- Links a hand knob at the end of a rail cart to a valve that lowers its lift when power fails. It may lie unused for years and must then work at once.
- Datum: the end face of the valve's stem, tapped M8 and 12 mm deep.
- The knob's face is 495 mm away on the same axis, tapped M8 and 14 mm deep.
- Between them the link passes a 12 mm hole through a beam, from 263 to 383 mm, and a plastic bush of 8.5 mm bore at about 470 mm.
- Motion: 4 mm, pulled by hand with up to 200 N. The valve's spring returns it.
- Each end needs room for a thin lock nut.
- Workshop dust and damp; 30 a year.

A straight pull along one axis needs only a plain rod. Both ends screw into M8, so I take 8 mm drawn bar, cut to length and threaded at the ends, with no turning along its length.

The length is the 495 mm between stem and knob plus 10 mm of thread in each: 515 mm. The stem's 12 mm and the knob's 14 mm of depth leave spare thread for adjustment, and a thin nut locks each end.

Stainless steel 304 suits a part that stands idle in damp air and can't be painted where it slides. Rust in the bush is the likeliest way for it to fail.

At 8 mm it has 0.25 mm of room all round in the bush and 2 mm in the beam's hole. A 200 N pull on the thread's core of about 33 mm² is 6 MPa.

CAD program (build123d, mm):

```python
"""Release rod. Threaded at both ends. It starts at z = 0 inside the valve's stem, whose end face is at z = 10; the knob is toward +Z."""

from build123d import *

BOTTOM = (Align.CENTER, Align.CENTER, Align.MIN)
END_X = 975  # backs of the end beams
PACK_X = 420
MANIFOLD_W = 110
RELEASE_BOSS = (24, 18)
STEM_OUT = 14
RELEASE_D = 8
RELEASE_THREAD = 10
KNOB_X = END_X + 27
STEM_X = PACK_X + MANIFOLD_W / 2 + RELEASE_BOSS[1] + STEM_OUT
RELEASE_L = KNOB_X - STEM_X + 2 * RELEASE_THREAD

with BuildPart() as part:
    Cylinder(RELEASE_D / 2, RELEASE_L, align=BOTTOM)

result = part.part
```
